- A removable cover on the side of a robot's cast elbow, over the window where cables are drawn through and plugged in.
- Datum: the centre of the milled seat round the window. The seat is 124 mm wide and 116 high, with corner radii of 22 mm above and 34 below.
- The window's edge lies 6 mm inside the seat's outline, with solid metal in its corners: four 13 mm bosses, tapped M4. The upper two lie 44 mm above the datum and 47 to either side, the lower two 40 below it and 44 to either side.
- A foam strip, 3.5 mm wide and 3 mm thick, follows the seat's edge. It seals when squeezed to 2 mm and is ruined if crushed flat.
- The lower arm sweeps past, 30 mm out from the seat.
- Dust to IP54, knocks from cartons, frequent removal.
- 200 a year; no money for a mould.

At 200 a year without a mould, a shell sintered from PA12 powder suits; it is smoothed and painted grey.

- The shell is 22 mm deep, which gives the cables room and clears the passing arm by 8 mm.
- Walls are 2.5 mm. The sides rise 10 mm, then slope in to a 102 x 94 mm top with rounded edges, so a carton glances off.
- Four M4 screws stand in the corners, sunk in wells so that no head catches.
- Each well ends in an 8 mm foot that stands on the metal, while the rim stops 2 mm above it. The foam is squeezed from 3 to 2 mm and no further, as long as the screws are set to 0.5 N m. That pulls about 625 N: 28 MPa under a head, and 18 MPa on a foot's 34 mm². The 3 N m usual for M4 would put 109 MPa on the foot; PA12 yields at about 45, so the foot would give way and the foam be crushed.
- A block, 34 mm wide, fills out the lower left corner up to a flat top 17 mm above the seat. Its upright face follows the corner's curve.

CAD program (build123d, mm):

```python
"""Side cover."""

from build123d import *

def raised(places, height):
    return [place * Pos(0, 0, height) for place in places]


CLEARANCE = {3: 3.4, 4: 4.5, 5: 5.5, 6: 6.6, 8: 9, 10: 11, 12: 13.5, 16: 18}
COUNTERBORE = {4: 8, 5: 9, 6: 11, 12: 20}
FOAM_SEATED = 2
COLLAR_SIZE = (124, 116)
COLLAR_CORNERS = (22, 34)
SIDE_COVER_DEPTH = 22
SIDE_COVER_RIM = 10
SIDE_COVER_TOP = (102, 94)
SIDE_COVER_SHIFT = (1, 4)
PRINT_WALL = 2.5
SIDE_COVER_FLAT = (34, 17)  # width of the block in the lower left corner, and height of its top above the seat
SIDE_COVER_SCREWS = [Pos(x, y) for x, y in ((-47, 44), (47, 44), (-44, -40), (44, -40))]
COVER_FLANGE, COVER_FOOT = 6, 8


def rounded_polygon(corners, plane=Plane.XY):
    """A sketch through (u, v) corners; a third number rounds that corner."""
    with BuildSketch(plane) as sketch:
        Polygon(*[c[:2] for c in corners], align=None)
        for u, v, radius in (c for c in corners if len(c) == 3):
            fillet(sketch.vertices().sort_by_distance((u, v, 0))[0], radius)
    return sketch.sketch


def turned(profile, *places, mode=Mode.ADD):
    """Revolves (diameter, height) corners about the z of each place."""
    solid = Solid.revolve(rounded_polygon([(c[0] / 2, *c[1:]) for c in profile], Plane.XZ).face(), 360, Axis.Z)
    add([solid.moved(place) for place in places or [Location()]], mode=mode)


def disc(diameter, low, high, *places, mode=Mode.ADD):
    turned([(0, low), (diameter, low), (diameter, high), (0, high)], *places, mode=mode)


def counterbored(places, size, sink, depth, above=0):
    turned([(0, -depth), (CLEARANCE[size], -depth), (CLEARANCE[size], -sink), (COUNTERBORE[size], -sink), (COUNTERBORE[size], above), (0, above)], *places, mode=Mode.SUBTRACT)


def prism(sketch, low, high, *places, mode=Mode.ADD):
    solid = Solid.extrude(sketch.face().moved(Pos(0, 0, low)), (0, 0, high - low))
    add([solid.moved(place) for place in places or [Location()]], mode=mode)


def rectangle(x0, x1, y0, y1, radius=0.0):
    return rounded_polygon([(x, y, radius) if radius else (x, y) for x, y in ((x0, y0), (x1, y0), (x1, y1), (x0, y1))])


def centred(size, radius=0.0, grow=0.0):
    return rectangle(-size[0] / 2 - grow, size[0] / 2 + grow, -size[1] / 2 - grow, size[1] / 2 + grow, radius)


def collar_outline(grow=0.0):
    (w, h), (upper, lower) = (v / 2 + grow for v in COLLAR_SIZE), (r + grow for r in COLLAR_CORNERS)
    return rounded_polygon([(-w, -h, lower), (w, -h, lower), (w, h, upper), (-w, h, upper)])


def cover_wells(outside, screws):
    """Wells that sink the screws of a printed cover; it stands on their feet, and its rim on the foam."""
    with BuildPart(mode=Mode.PRIVATE) as wells:
        disc(COUNTERBORE[4] + 4, 0, 30, *screws)
        add(outside, mode=Mode.INTERSECT)
    add(wells.part)
    prism(centred((300, 300)), 0, FOAM_SEATED, mode=Mode.SUBTRACT)
    disc(COVER_FOOT, 0, FOAM_SEATED, *screws)
    counterbored(raised(screws, COVER_FLANGE), 4, 0, COVER_FLANGE, 30)


def side_cover_body(wall):
    top = centred(SIDE_COVER_TOP, 22 - wall, -wall).moved(Pos(*SIDE_COVER_SHIFT, SIDE_COVER_DEPTH - wall))
    rim = collar_outline(-wall)
    return Solid.make_loft([rim.wire(), rim.moved(Pos(0, 0, SIDE_COVER_RIM - wall / 2)).wire(), top.wire()], ruled=True)


with BuildPart() as outside:
    add(side_cover_body(0))
    fillet(outside.faces().sort_by(Axis.Z)[-1].edges(), 6)
    with BuildPart():
        prism(rectangle(40, COLLAR_SIZE[0], -SIDE_COVER_FLAT[0] / 2, SIDE_COVER_FLAT[0] / 2), FOAM_SEATED, SIDE_COVER_FLAT[1], Rot(0, 0, 225))
        prism(collar_outline(-1), 0, SIDE_COVER_DEPTH, mode=Mode.INTERSECT)
with BuildPart() as cover:
    add(outside.part)
    add(side_cover_body(PRINT_WALL), mode=Mode.SUBTRACT)
    cover_wells(outside.part, SIDE_COVER_SCREWS)

result = cover.part
```
